- Closes a pocket drone's shell and carries its only control, pressed at (0, 0) with up to 10 N. Millimetres; x, y from the middle, z from the shell's underside.
- Seat: a ledge at z 7.7 inside the shell's rim, whose top is z 8.6. Sixteen nibs along the walls, undersides at z 3.2, take snaps.
- 1.4 x 6 screws come from below, heads seated at z 1.2, at (−11.6, −4.1), (14.9, −4.1), (6.9, −18.6), (0, 31). They must clamp what lies at z 3.2.
- A press draws two sliders by 1.25: one toward +y, met at x ±1.8 to 2.7, y −3.9, z 5.85; one toward −y, met at x 0, y −3.85, z 6.5. It ends by pushing a switch at (0, −3.15) from z 4.8 to 4.6.
- A status lamp inside the shell must glow through the control.
- Rotor pods pass outside the lines (±13.8, ±33.9) to (±19.6, ±35.8).
- Close the side wall above z 6 at x −26, y −9 to −2.5.
- 50,000 a year. It must pry off for repair.

The control has to move two sliders and a switch, then return. A separate button would need a guide and a spring, so I mould it in one with the lid: a disc 10.6 mm across on a neck 5.2 mm wide, freed by a 0.8 mm slit. It bends by 7.6° about a line at y 7.3. The sliders are met about 11 mm ahead of that line, where it sinks by 1.5 mm.

Wedges leaning 38° and 39° from the vertical turn this into 1.25 mm of draw. The middle wedge's tip, at z 6.0, reaches the switch and presses it at the end of the stroke.

The lid is ABS, injection moulded, 0.9 mm thick. The bending sets the neck's length. With slits that end at y 7.3 it is free over only 2.7 mm, and 7.6° (0.133 rad) strains it by 0.133 × 0.45 / 2.7 = 2.2 %, which is near ABS's yield and about twice what it bears in repeated use. So the slits run on to y 10. The neck is then 5.4 mm long, bends about its middle at y 7.3, as the wedges need, and strains by 0.133 × 0.45 / 5.4 = 1.1 %; cycling must prove it. Sixteen legs snap under the nibs, with barbs ramped both ways so that the lid pries off. Notches in the edge let the mould reach the barbs without slides.

Four 3 mm bosses reach down to z 3.2 and take the last 4 mm of each screw. The edge steps back where the pods pass, and a tab fills the side wall. A ring and a bar, sunk 0.25 mm into the disc, leave 0.65 mm of ABS for the lamp to glow through, so the lid is moulded in white.

The model, in build123d:

```python
"""Lid."""

import functools
import math
from build123d import *

HEIGHT = 8.6
WALL = 0.9
RIM = 0.6
SEAM = 0.1
DRAFT = 0.5
LID_Z = HEIGHT - WALL
SIDE_X, SIDE_Y, SIDE_R = 27.2, 14.2, 22
WAIST_X, WAIST_Y, WAIST_R = 23.9, 25.5, 35
PANEL_X, PANEL_Y = 26.3, 9
SLOT_IN = 10.3
SLOT_OUT = 14.7
SLOT_END = 16.6
TAPER_Y = 23
NOSE_X, NOSE_ROOT, NOSE_Y, NOSE_DISH, NOSE_R = 5, 35, 42.1, 0.6, 15
TAIL_X = 2.5
TAIL_Y = 41.8
HINGE_X = 27
HINGE_Y = 44
SKEW = 18.5
TROUGH_V = 4.35
TROUGH_U = -15.7
LID_STEP_U, LID_STEP_V = -9.6, -5.4
SNAP_W, SNAP_WINDOW, SNAP_Z, SNAP_FOOT = 2.2, 2.6, 3.2, 1.9
NIB_N = 1.55
LEG_N = 1.65
BARB = 0.35
SNAP_SIDE, SNAP_BEAM_Y, SNAP_SLOT_Y, SNAP_TONGUE_Y = (26.8, 15.2, 11), 34.2, 22.2, 32.8
BUTTON_R, BUTTON_SLIT, BUTTON_NECK, BUTTON_ROOT = 5.3, 0.8, 2.6, 10
BUTTON_AXIS_Y, BUTTON_AXIS_Z = 7.3, HEIGHT - WALL / 2  # the middle of the neck's free length, about which the button bends
PRESS = 7.6  # degrees: 1.5 mm at the wedges, and about 1.1 % of strain in the neck
GLOW_R, GLOW_W, GLOW_GAP, GLOW_BAR, GLOW_DEPTH = 2.9, 0.8, 37, (0.4, 3.5), 0.25
TOE = {-1: (-3.9, 5.85), 1: (-3.85, 6.5)}  # y and z of the edge on which each slider takes its wedge
WEDGE_X, WEDGE_TIP, WEDGE_BACK = (1.8, 2.7), 5.5, -4.5  # the front slider's pair
PLUNGER_X, PLUNGER_BACK, RELIEF_Z = 0.85, -2.5, 8.3  # the rear slider's wedge, which runs from the button's rim down to the plunger's tip
DRAW = 1.25
BOARD_Z, BOARD_T = 2.4, 0.8
BOARD_TOP = BOARD_Z + BOARD_T
FLIGHT_SCREWS, TAIL_SCREW = [(-11.6, -4.1), (14.9, -4.1), (6.9, -18.6)], (0, 31)
SCREWS = [*FLIGHT_SCREWS, TAIL_SCREW]
PILOT = 1.1
BOSS_D = 3
SWITCH_Y = -3.15
SWITCH_H = 1.6
SWITCH_TRAVEL = 0.2
USB_Y = -6.4
USB_H = 2.4
USB_OPENING = (7.8, 3.2)
CORNERS = [(1, -1), (-1, -1), (1, 1), (-1, 1)]  # front left, front right, rear left, rear right, as the drone flies
CRADLE = Location((HINGE_X, HINGE_Y, 0), (0, 0, SKEW))


def tan(degrees):
    return math.tan(math.radians(degrees))


def polar(r, degrees):
    return r * math.cos(math.radians(degrees)), r * math.sin(math.radians(degrees))


def plan(u, v):
    """The place in the body's plan of a point in a rotor pod's cradle: u runs outward along the folded pod, v along its hinge, away from the body."""
    c, s = polar(1, SKEW)
    return HINGE_X + u * c - v * s, HINGE_Y + u * s + v * c


def crossing(x, v):
    """The point of the plan where a cradle's line v crosses x."""
    c, s = polar(1, SKEW)
    return plan((x - HINGE_X + v * s) / c, v)


def inset(points, d):
    """An anticlockwise outline of (x, y) or (x, y, radius) moved inward by d."""
    out = []
    for a, b, c in zip(points[-1:] + points[:-1], points, points[1:] + points[:1]):
        p, q = Vector(a[1] - b[1], b[0] - a[0]).normalized(), Vector(b[1] - c[1], c[0] - b[0]).normalized()
        shift = (p + q) * (d / (1 + p.dot(q)))
        out.append((b[0] + shift.X, b[1] + shift.Y, *(max(r - d * math.copysign(1, p.cross(q).Z), 0.3) for r in b[2:])))
    return out


def outline(points, plane=Plane.XY):
    """A face with these corners, rounded where they have a radius."""
    with BuildSketch() as sketch:
        Polygon(*[p[:2] for p in points], align=None)
        for x, y, r in (p for p in points if len(p) > 2):
            fillet(sketch.vertices().sort_by_distance((x, y, 0))[0], r)
    return plane * sketch.face()


def oblong(xs, ys):
    (x0, x1), (y0, y1) = sorted(xs), sorted(ys)
    return [(x0, y0), (x1, y0), (x1, y1), (x0, y1)]


def drafted(points, z0, z1, angle=DRAFT):
    """The outline at z0, carried to z1 and narrowing by the draft on its way."""
    way = (0, 0, math.copysign(1, z1 - z0))
    with BuildPart() as solid:
        extrude(outline(points, Plane.XY.offset(z0)), amount=abs(z1 - z0), dir=way)
        draft(solid.faces().filter_by(Axis.Z, reverse=True), Plane((0, 0, z0), z_dir=way), angle)
    return solid.part


def along_x(points, x0, x1):
    """A (y, z) profile from x0 to x1."""
    with BuildPart() as solid:
        extrude(outline(points, Plane.YZ.offset(x0)), amount=x1 - x0, dir=(1, 0, 0))
    return solid.part


def along_y(points, y0, y1):
    """An (x, z) profile from y0 to y1."""
    with BuildPart() as solid:
        extrude(outline(points, Plane.XZ.offset(-y0)), amount=y1 - y0, dir=(0, 1, 0))
    return solid.part


def turned(points):
    """An (r, z) profile revolved about z."""
    with BuildPart() as solid:
        revolve(outline(points, Plane.XZ), Axis.Z)
    return solid.part


def sides(shape):
    return [shape, shape.mirror(Plane.YZ)]


def corners(*shapes):
    """Features of the corner at +x +y, at all four corners."""
    return [copy for shape in shapes for side in sides(shape) for copy in (side, side.mirror(Plane.XZ))]


def all_round(flank, tail, nose):
    """A whole outline from one corner's flank and the halves of the two tongues."""
    right = [(x, -y, *r) for x, y, *r in reversed(flank + nose)] + flank + tail
    return right + [(-x, y, *r) for x, y, *r in reversed(right) if x]


SIDE = [(SIDE_X, SIDE_Y, SIDE_R), (WAIST_X, WAIST_Y, WAIST_R)]
PANEL = [(PANEL_X, PANEL_Y), (SIDE_X, PANEL_Y)]
NOSE = [(NOSE_X, NOSE_ROOT), (NOSE_X, NOSE_Y), (0, NOSE_Y - NOSE_DISH, NOSE_R)]


def slot(end=SLOT_END):
    return [(SLOT_OUT, end), (SLOT_IN, end), (SLOT_IN, TAPER_Y)]


def hull(d, through=None):
    """The body without its cradles, d inside its outside. through: it runs out so far past the slots' and beams' end walls."""
    past = 0 if through is None else d + through
    beam = [crossing(WAIST_X, past - TROUGH_V), crossing(SLOT_OUT, past - TROUGH_V)]
    tail = [(TAIL_X - WALL * (SLOT_IN - TAIL_X) / (TAIL_Y - TAPER_Y), TAIL_Y + WALL)]
    return inset(all_round((PANEL if through is None else []) + SIDE + beam + slot(SLOT_END + past), tail, NOSE), d)


def port_sides():
    return USB_Y - USB_OPENING[0] / 2, USB_Y + USB_OPENING[0] / 2


def snap_places():
    """Where the sixteen snaps stand on the walls' outside; x points into the body."""
    def tongue(x, y):
        slope = (SLOT_IN - x) / (y - TAPER_Y)
        return SLOT_IN - slope * (SNAP_TONGUE_Y - TAPER_Y), SNAP_TONGUE_Y, math.degrees(math.atan(slope))

    shared = [SNAP_SIDE, (WAIST_X, SNAP_BEAM_Y, 0), (SLOT_OUT, SNAP_SLOT_Y, 180)]
    ends = {-1: tongue(NOSE_X, NOSE_ROOT), 1: tongue(TAIL_X, TAIL_Y)}
    return [Location((sx * x, sy * y, 0), (0, 0, sx * sy * turn + 90 * (1 + sx))) for sx, sy in CORNERS for x, y, turn in shared + [ends[sy]]]


def barb_window(grow=0.0, foot=SNAP_Z - 0.05):
    """The notch in the lid's edge through which the mould forms a barb's top."""
    return drafted(inset(oblong((RIM - 0.2, LEG_N + 0.05), (-SNAP_WINDOW / 2, SNAP_WINDOW / 2)), -grow), HEIGHT + 0.1, foot)


def post(d, z0, z1):
    """A round post, d across at its free end z1."""
    return turned([(0, z0), (d / 2 + abs(z1 - z0) * tan(DRAFT), z0), (d / 2, z1), (0, z1)])


def unpressed(y, z):
    """Where the point of the button lies at rest that a full press brings to y, z."""
    c, s = polar(1, PRESS)
    return BUTTON_AXIS_Y + (y - BUTTON_AXIS_Y) * c + (z - BUTTON_AXIS_Z) * s, BUTTON_AXIS_Z - (y - BUTTON_AXIS_Y) * s + (z - BUTTON_AXIS_Z) * c


def wedge_face(end, z):
    """The y, at height z, of the face that draws the slider of that end toward the middle."""
    (y0, z0), (y1, z1) = TOE[end], unpressed(TOE[end][0] - end * DRAW, TOE[end][1])
    return y0 + (y1 - y0) * (z - z0) / (z1 - z0)


def wedges():
    """Two wedges for the front slider, and between them one for the rear slider, whose tip ends the stroke with its front edge on the middle of the switch."""
    front = [(WEDGE_BACK, WEDGE_TIP), (wedge_face(-1, WEDGE_TIP), WEDGE_TIP), (wedge_face(-1, LID_Z), LID_Z), (WEDGE_BACK, LID_Z)]
    tip = unpressed(SWITCH_Y, BOARD_TOP + SWITCH_H - SWITCH_TRAVEL)[1]
    rear = [(wedge_face(1, tip), tip), (PLUNGER_BACK, tip), (PLUNGER_BACK, LID_Z), (wedge_face(1, LID_Z), LID_Z)]
    return [*sides(along_x(front, *WEDGE_X)), along_x(rear, -PLUNGER_X, PLUNGER_X)]


def wedge_relief():
    """Carries the rear slider's wedge on up into the button's rim."""
    front = -BUTTON_R - BUTTON_SLIT / 2
    return along_x([(front, LID_Z), (wedge_face(1, LID_Z), LID_Z), (wedge_face(1, RELIEF_Z), RELIEF_Z), (front, RELIEF_Z)], -PLUNGER_X, PLUNGER_X)


@functools.cache
def make_lid():
    edge = RIM + SEAM
    with BuildPart() as lid:
        extrude(outline(hull(edge, -0.05), Plane.XY.offset(LID_Z)), amount=WALL)
        add(corners(CRADLE * along_y(oblong((TROUGH_U, LID_STEP_U), (LID_Z - 1, HEIGHT + 1)), LID_STEP_V, 0)), mode=Mode.SUBTRACT)  # the pods' ledges pass here
        # a keyhole slit frees the button
        with BuildSketch(Plane.XY.offset(HEIGHT)):
            Circle(BUTTON_R + BUTTON_SLIT)
            Rectangle(2 * (BUTTON_NECK + BUTTON_SLIT), BUTTON_ROOT, align=(Align.CENTER, Align.MIN))
            Circle(BUTTON_R, mode=Mode.SUBTRACT)
            Rectangle(2 * BUTTON_NECK, BUTTON_ROOT, align=(Align.CENTER, Align.MIN), mode=Mode.SUBTRACT)
            fillet(vertices().group_by(Axis.Y)[-1], 0.35)
        extrude(amount=-WALL, mode=Mode.SUBTRACT)
        # a sunk ring and bar, where the status lamp glows through
        with BuildSketch(Plane.XY.offset(HEIGHT)):
            with BuildLine(mode=Mode.PRIVATE) as ring:
                CenterArc((0, 0), GLOW_R, 90 + GLOW_GAP, 360 - 2 * GLOW_GAP)
            SlotArc(ring.edge(), GLOW_W)
            with Locations((0, sum(GLOW_BAR) / 2)):
                SlotCenterToCenter(GLOW_BAR[1] - GLOW_BAR[0], GLOW_W, rotation=90)
        extrude(amount=-GLOW_DEPTH, mode=Mode.SUBTRACT)
        add(wedges())
        add(wedge_relief(), mode=Mode.SUBTRACT)
        # a tab shuts the wall above the charging socket
        add(drafted(oblong((-PANEL_X, WALL - PANEL_X), (0.15 - PANEL_Y, port_sides()[1] - 0.2)), BOARD_TOP + (USB_H + USB_OPENING[1]) / 2, LID_Z + 0.1, -DRAFT))
        # snap legs, whose barbs are ramped both ways so that the lid pries off
        barb_n, back = NIB_N - BARB, LEG_N + WALL + 0.1
        profile = [(barb_n, SNAP_Z - BARB), (barb_n, SNAP_Z - BARB - 0.25), (LEG_N, SNAP_FOOT), (back - 0.08, SNAP_FOOT), (back, LID_Z + 0.1), (NIB_N, LID_Z + 0.1), (NIB_N, SNAP_Z - 0.05)]
        with BuildPart(mode=Mode.PRIVATE) as leg:
            add(along_y(profile, -SNAP_W, SNAP_W))
            add(drafted(oblong((0, 2 * back), (-SNAP_W / 2, SNAP_W / 2)), SNAP_FOOT, HEIGHT, -DRAFT), mode=Mode.INTERSECT)
        add([place * leg.part for place in snap_places()])
        add([place * barb_window() for place in snap_places()], mode=Mode.SUBTRACT)
        # screw bosses, which also clamp the board
        add([Pos(*at) * post(BOSS_D, LID_Z + 0.1, BOARD_TOP) for at in SCREWS])
        pilot = turned([(0, BOARD_TOP), (PILOT / 2 + 0.3, BOARD_TOP), (PILOT / 2, BOARD_TOP + 0.3), (PILOT / 2, LID_Z), (0, LID_Z)])
        add([Pos(*at) * pilot for at in SCREWS], mode=Mode.SUBTRACT)
    return lid.part


result = make_lid()
```
